A toy's battery box holds two AAA cells side by side, and each cell end needs a contact: 400,000 a year, all alike. Measure from the cell's axis.

The contact drops from above into a slot in the plastic, 7.4 mm wide and 0.5 mm thick at its floor, which lies 4 mm below the axis. Between slot and cell stands a wall whose front is 1.3 mm before the contact's face. At a plus end the wall has a gap 4.3 mm wide, open at the top, and only the cell's raised nub may touch metal. At a minus end a coil spring, 4.3 mm inside, is soldered on.

A lead or fuse leg is soldered 8.3 mm below the axis, in a channel behind the wall. The cell presses with 3.4 N, and current reaches 0.14 A. It must not work loose or rust.

One shape has to serve both ends. I give the plate a round button, 0.8 mm high. At a plus end it meets the cell's nub but stays about 0.5 mm behind the wall's front, so a cell put in backwards can't touch it. At a minus end the button's 4.2 mm foot centres the 4.3 mm spring for soldering. The same foot slides down through the 4.3 mm gap.

The plate is 7.2 x 8 mm, from 0.4 mm steel strip. A small barb on each edge makes it 7.48 mm wide, so it bites into the 7.4 mm slot. A tag 2.4 mm wide hangs below, with a 0.6 mm eye at the solder point.

At 0.14 A steel conducts well enough, and it costs less than brass. A progressive die makes eye, button and outline in one pass. Nickel plating follows, against rust and for soldering.

The model, in CadQuery:

```python
"""Contact. Its back lies on z = 0, and the embossed button points up."""

import cadquery as cq

CELL_Z = 14.5
PLATE_W, PLATE_H, STRIP_T, PLATE_BARB = 7.2, 8, 0.4, 0.14
BUTTON_D, BUTTON_H = 2.6, 0.8
TAG_W, TAG_EYE_D, TAG_Z = 2.4, 0.6, 6.2


def contact_outline():
    """Corners (x, y, radius) of the plate, with a barb on each edge and the solder tag below."""
    x, y, tag_end = PLATE_W / 2, PLATE_H / 2, TAG_Z - CELL_Z - TAG_W / 2
    right = [(TAG_W / 2, tag_end, 1), (TAG_W / 2, -y, 0.4), (x, -y, 0.6), (x, -1, 0.2), (x + PLATE_BARB, 0.5, 0.2), (x + PLATE_BARB, 1.5, 0.2), (x, 1.8, 0.2), (x, y, 0.6)]
    return right + [(-u, v, r) for u, v, r in reversed(right)]


corners = contact_outline()
points = [(x, y) for x, y, _ in corners]
flat = cq.Sketch().polygon(points + points[:1])
for x, y, r in corners:
    flat = flat.reset().vertices(cq.selectors.NearestToPointSelector((x, y, 0))).fillet(r)
flat = flat.reset().push([(0, TAG_Z - CELL_Z)]).circle(TAG_EYE_D / 2, mode="s").reset()

button = cq.Workplane(obj=cq.Solid.makeCone(BUTTON_D / 2 + BUTTON_H, BUTTON_D / 2, BUTTON_H))
plate = (
    cq.Workplane("XY")
    .placeSketch(flat)
    .extrude(STRIP_T)
    .union(button.translate((0, 0, STRIP_T)))
    .cut(button)
)

result = plate
```
